- Guards four propellers of a 185 g filming quadcopter, seats its motors and holds its circuit boards.
- Datum: craft centre, z = 0 at the motor seats' underside.
- Rotor axes at (±30.05, ±30.05). Propellers are 50.8 mm across; their tips pass at z = 13.8 to 15.2.
- Motor base: 13 mm across, four M2 on a 9 mm circle, the first 17 degrees from x (mirrored from corner to corner), four edge scallops of 5 mm diameter centred 6.3 mm out. Three 0.8 mm leads leave each motor towards the boards.
- Main board: 30.5 mm square, turned by 45 degrees, M2 holes 25.5 mm apart, its grommets resting at z = 9.8. A second board's top lies at z = 5.5.
- Belly cover: M2 screws at (±22.85, 0), heads at z = 8.5. It completes the ducts beside the board from z = 12.1.
- Light strip: two screws 19 mm apart at y = 53.
- Takes wall knocks and belly landings.
- 2,000 a year.

Knocks and landings call for something that bends and recovers, so I choose unfilled PA6, injection moulded in one shot. Everything opens along the rotor axes, with 1 degree of draft on rings and cross walls, so the mould needs no slides.

Each ring has a 52 mm bore and a wall about 1 mm thick. Four struts hold one edge, and a lip of 55.6 mm stiffens the other. Three struts are 3.4 x 1.4 mm with a 1 mm rib beneath. The fourth is 6.6 mm wide, with a 3 mm slot that takes the three leads side by side.

Three pips, 0.8 mm high, stand in the motor's scallops and centre and clock it before any screw goes in. Beside the board the rings stop at z = 11.8, which leaves the cover 0.3 mm.

Cross walls join neighbouring rings and carry ledges with bosses about 4 mm across. The board screws form their own thread in 4.3 mm of depth.

The part in build123d (millimetres):

```python
"""Duct frame."""

from math import radians, sqrt, tan
from build123d import *

WHEELBASE = 85
HALF = WHEELBASE / 2 / sqrt(2)  # from the middle to a rotor axis, along x and along y
M2_CLEAR = 2.2
M2_PILOT = 1.7
LEAD_IN = 0.3
DRAFT = 1
SEAT_R, SEAT_T, SEAT_HOLE = 6.6, 1.5, 4.5
BORE_R, WALL_R, LIP_R, MOUTH_R = 26, 27, 27.8, 26.9
RING_Z, RING_H, LIP_T, FLARE_H = 9.5, 6, 0.6, 1.6
RING_TOP = RING_Z + RING_H
STRUT_ANGLE = 62  # of the outermost strut of the rear right duct; the others follow at 90
STRUT_W, STRUT_T, STRUT_ROOT_W = 3.4, 1.4, 10.4
RIB_W, RIB_H = 1, 0.8  # along the underside of each plain strut
PILOT_R, PILOT_H, PILOT_PLAY = 5.6, 0.8, 0.1  # three pips on each seat stand in the motor's scallops
KNEE_R, KNEE_Z, ROOT_Z = 15.5, 2.2, 5  # where a strut begins to sweep up, and to widen
LEAD_STRUT_W, LEAD_SLOT_W, LEAD_SLOT = 6.6, 3, (7.6, 25)  # the slotted strut, which carries the motor's leads
WEB_IN, WEB_OUT, WEB_T, WEB_R = 25.2, 34, 1.3, 6  # cross walls between neighbouring rings; the outer one is hollowed
NOTCH_ANGLE, NOTCH_Z, LOW_WALL_R, BAY_ANGLE = 27, 11.8, 26.9, 36  # the rings are lower beside the flight board
GAP_W, GAP_Z, BRIDGE_ANGLE, BRIDGE_T = 6.8, 9.1, 9.5, 1.2  # and open at its edges' middle
STACK_PITCH = 25.5  # whoop board pattern, set as a diamond
STACK_R = STACK_PITCH / sqrt(2)
LEDGE_Z, LEDGE_T, LEDGE_IN, BOSS_D, BOSS_Z = 8.5, 1.3, 20.5, 4.4, 5.5  # board bosses
COVER_SCREWS = [(side * 22.85, 0) for side in (1, -1)]  # through the side ledges
LUG_X, LUG_Y, LUG_HOLE = 9.5, 53, 1.6  # rear lugs for a light strip
LUG_FACE, LUG_FOOT, LUG_R = 7, 46, 1.8
LUG_SLOTS, LUG_SLOT_W, LUG_SLOT_DEEP, LUG_ROOF = (48.2, 50.7), 1.3, 2.4, 1
MOTOR_PCD = 9  # four M2 on a 9 mm circle
SCALLOP_D = 5
SCALLOP_AT = 6.3
BOTTOM = (Align.CENTER, Align.CENTER, Align.MIN)
LEAN = tan(radians(DRAFT))


def upright(angle, origin=(0, 0, 0)):
    """The upright plane that points along an angle."""
    return Plane(origin=origin, x_dir=(*polar(1, angle), 0), z_dir=(*polar(1, angle - 90), 0))


def pilot_hole(depth):
    """For an M2 screw that forms its own thread; its mouth lies at the origin, and looks up."""
    with BuildPart() as hole:
        with BuildSketch(Plane.XZ):
            Polygon((0, 0), (M2_PILOT / 2 + LEAD_IN, 0), (M2_PILOT / 2, -LEAD_IN), (M2_PILOT / 2, -depth), (0, -depth), align=None)
        revolve(axis=Axis.Z)
    return hole.part


def strut_back():
    """The upper edge of a strut, from the seat to the ring."""
    with BuildLine() as back:
        ramp = Line((SEAT_R, SEAT_T), (KNEE_R, KNEE_Z))
        TangentArc(ramp @ 1, (BORE_R, RING_Z), tangent=ramp % 1)
    return back.line


def bore_side():
    """A duct's bore, with its flared mouth."""
    with BuildLine() as side:
        wall = Line((BORE_R, RING_Z), (BORE_R + LEAN * (RING_H - FLARE_H), RING_TOP - FLARE_H))
        TangentArc(wall @ 1, (MOUTH_R, RING_TOP), tangent=wall % 1)
    return side.line


def strut_dish(deeper=0):
    """A sector of the dished shell from which struts and ribs are cut, about +x."""
    foot = (WALL_R, RING_Z - 1 - deeper)
    with BuildPart() as dish:
        with BuildSketch(upright(-40)):
            with BuildLine():
                add(strut_back())
                belly = Line((SEAT_R, -deeper), (KNEE_R + 0.8 + deeper / 2, KNEE_Z - STRUT_T - deeper))
                TangentArc(belly @ 1, foot, tangent=belly % 1)
                Polyline(foot, (WALL_R, RING_Z), (BORE_R, RING_Z))
                Line(belly @ 0, (SEAT_R, SEAT_T))
            make_face()
        revolve(axis=Axis.Z, revolution_arc=80)
    return dish.part


def strut_rib():
    dish = strut_dish(RIB_H)
    with BuildPart() as rib:
        add(dish)
        Box(2 * LIP_R, RIB_W, 2 * RING_TOP, mode=Mode.INTERSECT)
    return rib.part


def swept_strut():
    """One plain strut along +x, which widens into the ring."""
    dish, rib = strut_dish(), strut_rib()
    with BuildPart() as strut:
        add(dish)
        with BuildSketch(Plane.YZ):
            with BuildLine():
                flank = Line((STRUT_W / 2, -1), (STRUT_W / 2, ROOT_Z))
                TangentArc(flank @ 1, (STRUT_ROOT_W / 2, RING_Z), tangent=flank % 1)
                Polyline((STRUT_ROOT_W / 2, RING_Z), (STRUT_ROOT_W / 2, RING_TOP), (0, RING_TOP))
                Line((0, -1), flank @ 0)
                mirror(about=Plane.YZ)
            make_face()
        extrude(amount=LIP_R, mode=Mode.INTERSECT)
        add(rib)
    return strut.part


def slotted_strut():
    """The wide strut along +x."""
    dish = strut_dish()
    with BuildPart() as strut:
        add(dish)
        with BuildSketch(Plane.XY.offset(-1)):
            Rectangle(2 * LIP_R, LEAD_STRUT_W)
            with Locations((sum(LEAD_SLOT) / 2, 0)):
                RectangleRounded(LEAD_SLOT[1] - LEAD_SLOT[0], LEAD_SLOT_W, 0.5, mode=Mode.SUBTRACT)
        extrude(amount=RING_TOP, mode=Mode.INTERSECT)
    return strut.part


def seat_pip():
    """It centres and clocks the motor by the scallop at +x."""
    r = SCALLOP_D / 2 - PILOT_PLAY
    with BuildPart() as pip:
        with Locations((SCALLOP_AT, 0)):
            Cone(r, r - LEAD_IN, PILOT_H, align=BOTTOM)
        Cone(PILOT_R, PILOT_R - 0.1, PILOT_H, align=BOTTOM, mode=Mode.INTERSECT)
    return pip.part


def duct():
    """The rear right duct about its own axis: ring, struts and motor seat. The board bay lies toward 225 degrees."""
    struts, lead_strut, pip = swept_strut(), slotted_strut(), seat_pip()
    with BuildPart() as part:
        with BuildSketch(upright(225)):  # ring
            with BuildLine():
                add(bore_side())
                wall = Line((WALL_R, RING_Z), (WALL_R + LEAN * 3.6, RING_Z + 3.6))
                TangentArc(wall @ 1, (LIP_R, RING_TOP - LIP_T), tangent=wall % 1)
                Polyline((LIP_R, RING_TOP - LIP_T), (LIP_R, RING_TOP), (MOUTH_R, RING_TOP))
                Line((BORE_R, RING_Z), (WALL_R, RING_Z))
            make_face()
        revolve(axis=Axis.Z)
        with BuildSketch(upright(225 - BAY_ANGLE)):  # full wall under the cover's tips
            Polygon((WALL_R - 0.3, RING_Z), (LIP_R + 0.2, RING_Z), (LIP_R + 0.1, RING_TOP), (WALL_R + 0.2, RING_TOP), align=None)
        revolve(axis=Axis.Z, revolution_arc=2 * BAY_ANGLE)
        with BuildSketch(upright(225 - BRIDGE_ANGLE)):  # bridge under the gap
            Polygon((BORE_R, GAP_Z - BRIDGE_T), (WALL_R, GAP_Z - BRIDGE_T), (WALL_R, RING_Z), (BORE_R, RING_Z), align=None)
        revolve(axis=Axis.Z, revolution_arc=2 * BRIDGE_ANGLE)
        Cylinder(SEAT_R, SEAT_T, align=BOTTOM)
        with PolarLocations(0, 3, STRUT_ANGLE - 90, 270):
            add(struts)
            with Locations((0, 0, SEAT_T)):
                add(pip)
        with Locations(Rot(0, 0, STRUT_ANGLE + 180)):
            add(lead_strut)
        with BuildSketch(upright(225 - NOTCH_ANGLE)):  # the wall is low and thin beside the board
            Polygon((LOW_WALL_R, 0), (LIP_R + 1, 0), (LIP_R + 1, RING_TOP + 1), (BORE_R - 1, RING_TOP + 1), (BORE_R - 1, NOTCH_Z), (LOW_WALL_R, NOTCH_Z), align=None)
        revolve(axis=Axis.Z, revolution_arc=2 * NOTCH_ANGLE, mode=Mode.SUBTRACT)
        with Locations(Location((*polar(BORE_R, 225), GAP_Z), 225)):
            Box(4, GAP_W, RING_H, align=BOTTOM, mode=Mode.SUBTRACT)
        Cylinder(SEAT_HOLE / 2, SEAT_T, align=BOTTOM, mode=Mode.SUBTRACT)
        with PolarLocations(MOTOR_PCD / 2, 4, STRUT_ANGLE + 45):
            Cylinder(M2_CLEAR / 2, SEAT_T, align=BOTTOM, mode=Mode.SUBTRACT)
    return part.part


def ring_room(*centres):
    """All that lies inside the middle of the rings' walls: webs, ledges and lugs end there."""
    with BuildPart() as room:
        with BuildSketch(Plane.XZ):
            Polygon((0, 0), (BORE_R + 0.5, 0), (BORE_R + 0.5, RING_TOP - 2), (MOUTH_R + 0.4, RING_TOP), (MOUTH_R + 0.4, RING_TOP + 1), (0, RING_TOP + 1), align=None)
        one = revolve(axis=Axis.Z, mode=Mode.PRIVATE)
        with Locations(*centres):
            add(one)
    return room.part


def web():
    """What joins the two rear rings: two cross walls, and a ledge with the boss of one stack screw."""
    room, lean, pilot = ring_room((-HALF, HALF), (HALF, HALF)), LEAN * RING_H, pilot_hole(LEDGE_Z + LEDGE_T - BOSS_Z)
    with BuildPart() as part:
        with BuildSketch(Plane.YZ):
            Polygon((WEB_IN - lean, RING_Z), (WEB_IN + WEB_T - lean, RING_Z), (WEB_IN + WEB_T, RING_TOP), (WEB_IN, RING_TOP), align=None)
        extrude(amount=5, both=True)
        hollow = (0, WEB_OUT + WEB_T + WEB_R, 0)
        with BuildSketch(upright(215, hollow)):
            Polygon((WEB_R + lean, RING_Z), (WEB_R + WEB_T - lean, RING_Z), (WEB_R + WEB_T, RING_TOP), (WEB_R, RING_TOP), align=None)
        revolve(axis=Axis(hollow, (0, 0, 1)), revolution_arc=110)
        with BuildSketch(Plane.XY.offset(LEDGE_Z)):
            with Locations((0, LEDGE_IN)):
                Rectangle(12, WEB_IN + 0.5 - LEDGE_IN, align=(Align.CENTER, Align.MIN))
            SlotCenterPoint((0, LEDGE_IN), (0, STACK_R), BOSS_D)
        extrude(amount=LEDGE_T)
        with Locations((0, STACK_R, BOSS_Z)):
            Cone(BOSS_D / 2 - 0.2, BOSS_D / 2 - 0.1, LEDGE_Z - BOSS_Z, align=BOTTOM)
        with Locations((0, STACK_R, LEDGE_Z + LEDGE_T)):
            add(pilot, mode=Mode.SUBTRACT)
        add(room, mode=Mode.SUBTRACT)
    return part.part


def lug():
    """The right rear lug: a screw hole, and two grooves toward its twin."""
    room = ring_room((HALF, HALF))
    with BuildPart() as part:
        with BuildSketch(Plane.XY.offset(RING_TOP)) as plan:
            Polygon((LUG_FACE, LUG_FOOT - 2), (LUG_X + 6, LUG_Y - 1), (LUG_X + LUG_R, LUG_Y), (LUG_X, LUG_Y + 0.5), (LUG_FACE, LUG_Y + 0.5), align=None)
            with Locations((LUG_X, LUG_Y)):
                Circle(LUG_R + 0.1)
        extrude(plan.sketch, amount=-RING_H, taper=DRAFT)
        with BuildSketch(Plane.XY.offset(RING_Z)):
            with Locations(*[(LUG_FACE, y) for y in LUG_SLOTS]):
                Rectangle(2 * LUG_SLOT_DEEP, LUG_SLOT_W)
        extrude(amount=RING_H - LUG_ROOF, taper=DRAFT, mode=Mode.SUBTRACT)
        with Locations((LUG_X, LUG_Y, RING_Z)):
            Cone(LUG_HOLE / 2 + 0.06, LUG_HOLE / 2, RING_H, align=BOTTOM, mode=Mode.SUBTRACT)
        add(room, mode=Mode.SUBTRACT)
    return part.part


one_duct, one_web, one_lug = duct(), web(), lug()
with BuildPart() as frame:
    with Locations((HALF, HALF)):
        add(one_duct)
    mirror(about=Plane.XZ)
    add(one_lug)
    mirror(about=Plane.YZ)
    with PolarLocations(0, 4):
        add(one_web)
    with Locations(*[(x, y, LEDGE_Z) for x, y in COVER_SCREWS]):
        Cylinder(M2_CLEAR / 2, LEDGE_T, align=BOTTOM, mode=Mode.SUBTRACT)

result = frame.part
```
